- Part of the bearings in which an anti-roll bar twists, under the base plate of a small robot.
- The bar is 10 mm thick and level, with its axis 8 mm below the plate. It turns a few degrees as the wheels move.
- There are two bearing points per robot. Each must hold the bar both up and down, with up to 400 N.
- At each point the plate has two M4 threads, 6 mm deep, 10 mm to either side of the bar's axis.
- A sliding bumper floor passes 10 mm below the bar's axis; nothing may touch it.
- Floor water and grit get here.
- 200 robots a year.

The plate is 8 mm above the bar's axis, so a half bearing 8 mm high fits exactly between them. The same piece turned over closes it from below. One shape therefore does both halves, and four make up a robot, 800 a year. They are milled from half-hard brass bar, which needs no mould at that number. Brass doesn't rust and slides on greased steel. Where both are wet it makes the steel rust faster, so the grooves are packed with waterproof grease when the bar is fitted.

Each half is 16 × 32 mm with a groove of 5.15 mm radius, which gives the bar 0.3 mm of play. Two M4 screws run through both halves into the plate. Their heads sink 2.5 mm, so nothing stands below the lower face, and the bumper keeps 2 mm of room.

At 400 N the groove sees 400 / (10 × 16) = 2.5 MPa. The thin spot is the crown, 2.85 mm under the groove, when the bar pulls down. As a beam over the 20 mm between the screws it sees (400 × 20 / 4) / (16 × 2.85² / 6) = 92 MPa. Printed PA12 would be cheaper, but it breaks at about 48 MPa, so it is about twice too weak. That is why the half is brass: half-hard, it yields at about 200 MPa or more, 200 / 92 = 2.2 times what the crown sees. I would prove that with a pull test.

The model, in CadQuery:

```python
"""Roll bar saddle, milled from half-hard brass."""

import cadquery as cq

CLEAR = {3: 3.4, 4: 4.5, 5: 5.5, 6: 6.6, 8: 8.5, 10: 10.5}
CASTOR_H = 61
ROLL_D = 10
ROLL_Z = 53
SADDLE_W = 16
SADDLE_L = 32
SADDLE_SCREW = 10
SADDLE_SINK = 2.5
PLATE_Z = CASTOR_H

height = PLATE_Z - ROLL_Z
roll = cq.Workplane("YZ").circle(ROLL_D / 2 + 0.15).extrude(SADDLE_W / 2, both=True)
saddle = (
    cq.Workplane("XY")
    .box(SADDLE_W, SADDLE_L, height, centered=(True, True, False))
    .edges("|Z")
    .fillet(3)
    .cut(roll)
    .faces(">Z")
    .workplane(origin=(0, 0, height))
    .pushPoints([(0, -SADDLE_SCREW), (0, SADDLE_SCREW)])
    .cboreHole(CLEAR[4], 2 * 4.1, SADDLE_SINK)
)

result = saddle
```
